Design the lower half of a toy car's axle unit; a cover closes it at z = 0, the plane of all shafts. From the axle's middle, x runs toward the motors. The cover takes 2.3 × 8 mm tapping screws at x −16 and 38 on the middle line and at x 10.5, y ±29; its two pegs, 2.35 mm across and 2.5 mm long, point down at x −11, y ±31. Two 3 mm half-shafts lie at x 0, and 2 mm gear pins at x 9.92 (28 mm long) and 19.84 (19.2 mm). Gears on these axes reach 7.9 mm in radius, within y ±15.6. Two motors lie at x 28.76, cans from y ±9.8 to ±34.8, 20.1 mm across and 15.1 over flats, with bosses of 6.1 mm in front and 10 mm behind; their 2 mm shafts end behind them at y ±38.8, and their leads must get out. Wheel drivers start at y ±44.2. The chassis hangs from screws at x −29.5 and 49.5, on bosses with tops at z −10, and pulls with up to 22 N on one; its pilots, 5.15 mm across at that height, rise 2 mm further at x −16 and 38. Each wheel pushes up with 19 N, as far out as y ±74. Yearly need: 200,000.

Because every shaft lies in the split, each seat can be an open half-round with a 0.3 mm lead-in, and the trains drop in from above. One ABS moulding makes all the seats, so the gear centres come from a single core. The half-shafts run in 3.15 mm seats, with a 4.8 mm long bearing next to each wheel. The pin seats are 2 mm, so the cover pinches the pins.

Inner walls carry the shafts and the motors' bosses, and low ribs bear on the motors' flats. The skin is 1.2 mm. The chassis hangs from two ears 8 mm wide and 2.4 mm thick: 22 N at 5 mm gives 14 MPa. One web leads that pull from the ear near the axle to the middle wall, and a web across it leads it to the half-shafts' walls; another runs from the motors' end to a screw well.

Four screws go up into the cover from wells in the floor, and the two wells on the middle line also take the chassis' pilots. Notches 5 mm wide in the motors' end wall let the leads out.

CAD program (CadQuery, mm):

```python
"""Gear case."""

import math
import cadquery as cq

WALL = 1.5
DRAFT = 1  # degrees
RIB = 1.2
RIB_DRAFT = 0.6  # degrees
SIDES = (-1, 1)
CLEAR = 2.5
BOSS = 5
HEAD_ROOM = 4.9
PEG_HOLE = 2.5
MODULE = 0.5
TEETH = [(8, 28), (10, 30), (10, 30)]  # pinion and wheel of each stage from the motor: 31.5 to 1
CLOSING = 0.08  # the tooth forces open the bores' play by 0.13 to 0.19, so the seats lie closer: the contact ratios stay at 1.25 or more
CENTRES = [MODULE * (small + large) / 2 - CLOSING for small, large in TEETH]
SECOND_X, FIRST_X, MOTOR_X = CENTRES[2], CENTRES[2] + CENTRES[1], sum(CENTRES)
MOTOR_Y = 9.8  # the can's front
GEAR_PIN_D = 2
LONG_PIN_L = 28
PIN_SEAT = GEAR_PIN_D
SHAFT_SEAT = 3.15
CASE = [(-25, 14, 3), (-16.5, 40, 3), (45, 40, 3.5)]  # half outline at the split
CASE_WALL = 1.2
CASE_FLOOR = -10
CASE_FLANGE, FLANGE_H = [(16, 41.1, 0.8), (CASE[-1][0], 41.1, 3.5)], 2.4  # stands out beside the motors, just below the split
SEAT_LEAD = 0.3
BEARING_D, BEARING_Y = 8, (39.2, 44)
CASE_SCREWS = [(-16, 0), (10.5, 29), (10.5, -29), (38, 0)]
CASE_EARS, CASE_EAR_THICK = [(-29.5, 0), (49.5, 0)], 2.4
CASE_DOWELS = [(-11, 31), (-11, -31)]
LEAD_NOTCH = (13, 5, 1.9)  # y, width, depth
CASE_RIBS = [(5.5, 24.5, -0.8, 0.8), (15.6, 39.5, 8.2, MOTOR_Y - 0.12), (15.6, 16.9, 8.2, 15.4), (4.1, 16.9, 12.2, 15.4), (4.1, 5.4, 12.2, 17.9), (-9, 5.4, 15.9, 17.9), (MOTOR_X - 6.2, MOTOR_X + 6.2, 35.05, 36.2)]
CASE_WEBS, WEB_DROP = [(-25, 6, -0.55, 0.55), (38, 45, -0.55, 0.55), (-9.8, -8.7, -17.5, 17.5)], 2.5
MOTOR_FLATS = 15.1
MOTOR_SHAFT = 2
MOTOR_SHAFT_L = 9
MOTOR_BOSS = 6.1
MOTOR_REAR_BOSS = 10
MOTOR_OVERALL = 38


def slope(degrees):
    return math.tan(math.radians(degrees))


def both(half):
    """A closed outline from its half at +y."""
    return [*half, *((p[0], -p[1], *p[2:]) for p in reversed(half) if p[1])]


def oblong(x0, x1, y0, y1):
    return [(x0, y0), (x1, y0), (x1, y1), (x0, y1)]


def outline(points, z=0, inset=0):
    """A closed convex wire at height z through corners (x, y) or (x, y, radius), moved inward by inset."""
    at = [cq.Vector(p[0], p[1], z) for p in points]
    turn = math.copysign(1, sum(a.x * b.y - a.y * b.x for a, b in zip(at, at[1:] + at[:1])))
    ends = []
    for k, p in enumerate(at):
        a, b = (p - at[k - 1]).normalized(), (at[(k + 1) % len(at)] - p).normalized()
        p = p + cq.Vector(-a.y - b.y, a.x + b.x, 0) * (turn * inset / (1 + a.dot(b)))
        reach = 0
        if len(points[k]) > 2:
            reach = max(points[k][2] - inset, 0.2) * math.tan(a.getAngle(b) / 2)
        ends.append((p - a * reach, p + b * reach, a, reach))
    edges = []
    for (start, end, way, reach), after in zip(ends, ends[1:] + ends[:1]):
        if reach:
            edges.append(cq.Edge.makeTangentArc(start, way, end))
        edges.append(cq.Edge.makeLine(end, after[0]))
    return cq.Wire.assembleEdges(edges)


def prism(points, z0, z1, draft=DRAFT, inset=0):
    """An outline raised from z0 to z1; it narrows toward z1 by the draft."""
    return cq.Solid.makeLoft([outline(points, z0, inset), outline(points, z1, inset + abs(z1 - z0) * slope(draft))], True)


def rod(d, start, end, draft=0):
    """A round boss or hole, d across at its start; it narrows toward its end by the draft."""
    start = cq.Vector(*start)
    way = cq.Vector(*end) - start
    if draft:
        return cq.Solid.makeCone(d / 2, d / 2 - way.Length * slope(draft), way.Length, start, way)
    return cq.Solid.makeCylinder(d / 2, way.Length, start, way)


def post(d, at, z0, z1, draft=RIB_DRAFT):
    return rod(d, (*at, z0), (*at, z1), draft)


def paired(*shapes):
    """The shapes at +y, and their mirror images."""
    return [*shapes, *(s.mirror("XZ") for s in shapes)]


def group(shapes):
    """The shapes on one workplane."""
    return cq.Workplane().newObject(shapes)


def case_seats():
    """Half-round seats on the split for shafts, pins and motors, each with a lead-in, and a relief for the motor shaft's tail."""
    def across(d, x, y0, y1):
        r, c = d / 2, SEAT_LEAD
        return (
            cq.Workplane("XZ", origin=(x, y0, 0))
            .circle(r)
            .extrude(y0 - y1)
            .polyline([(r + c, 0), (r - c, 2 * c), (-r + c, 2 * c), (-r - c, 0), (-r + c, -2 * c), (r - c, -2 * c)])
            .close()
            .extrude(y0 - y1)
            .val()
        )

    tail = MOTOR_Y + MOTOR_OVERALL - MOTOR_SHAFT_L
    return [
        across(PIN_SEAT, FIRST_X, -MOTOR_Y - 0.5, MOTOR_Y + 0.5),
        across(PIN_SEAT, SECOND_X, -LONG_PIN_L / 2 - 0.2, LONG_PIN_L / 2 + 0.2),
        *paired(
            across(SHAFT_SEAT, 0, 12, 50),
            across(MOTOR_BOSS + 0.1, MOTOR_X, 7, 12),
            across(MOTOR_REAR_BOSS + 0.1, MOTOR_X, 33, 37),
            rod(MOTOR_SHAFT + 0.8, (MOTOR_X, 38, 0), (MOTOR_X, tail + 0.7, 0)),
        ),
    ]


def case_ribs(z):
    return [prism(oblong(x0, x1, *sorted((side * y0, side * y1))), 0, z, -RIB_DRAFT) for x0, x1, y0, y1 in CASE_RIBS for side in (SIDES if y0 > 0 else (1,))]


def case_bearings(way):
    y0, y1 = BEARING_Y
    return paired(rod(BEARING_D + 0.3, (0, y0, 0), (0, y1, 0), 1.5).intersect(prism(oblong(-6, 6, y0, y1), 0, way * 6)))


def motor_pads(way):
    """Low ribs that bear on the motor's flats."""
    return paired(*(prism(oblong(MOTOR_X - 5, MOTOR_X + 5, y, y + RIB), way * (MOTOR_FLATS / 2 + 0.05), way * 25, -RIB_DRAFT) for y in (14, 26)))


y, wide, deep = LEAD_NOTCH
floor = CASE_FLOOR + CASE_WALL
outside = group([prism(both(CASE), 0, CASE_FLOOR, 3)])

inside = (
    group([
        *case_ribs(CASE_FLOOR),
        *motor_pads(-1),
        *(post(HEAD_ROOM + 2.4, at, 0, CASE_FLOOR, -DRAFT) for at in CASE_SCREWS),
        *(post(BOSS, at, 0, CASE_FLOOR, -DRAFT) for at in CASE_DOWELS),
    ])
    .combine()
    .union(group([prism(oblong(*web), -WEB_DROP, CASE_FLOOR, -RIB_DRAFT) for web in CASE_WEBS]))
    .intersect(group([prism(both(CASE), 0, CASE_FLOOR + 0.5, 3, 0.5)]))
)

case = (
    outside.faces("<Z").edges().chamfer(0.8)
    .union(group([prism(both(CASE_FLANGE), 0, -FLANGE_H, 3)]))
    .cut(group([prism(both(CASE), 0, floor, 3, CASE_WALL)]))
    .union(group([*inside.solids().vals(), *case_bearings(-1)]))
)

for x, _ in CASE_EARS:
    def out(near, far, half):
        return oblong(*sorted(x + math.copysign(1, x) * d for d in (near, far)), -half, half)

    case = case.union(group([
        prism(out(-6.2, 3.5, 4), CASE_FLOOR, CASE_FLOOR + CASE_EAR_THICK),
        cq.Solid.makeLoft([outline(out(-5.4, -4.1, 4.1), CASE_FLOOR), outline(out(-5.4, -4.4, 4.3))], True),
    ]))

case = (
    case.cut(group(case_seats()))
    .cut(group([post(HEAD_ROOM + 0.1, at, -WALL, CASE_FLOOR, -DRAFT) for at in CASE_SCREWS]))
    .cut(group([post(CLEAR, at, 0, CASE_FLOOR, 0) for at in CASE_SCREWS + CASE_EARS]))
    .cut(group([post(PEG_HOLE, at, 0, floor) for at in CASE_DOWELS]))
    .cut(group(paired(prism(oblong(42, 47, y - wide / 2, y + wide / 2), 0, -deep, 3))))
)

result = case
```
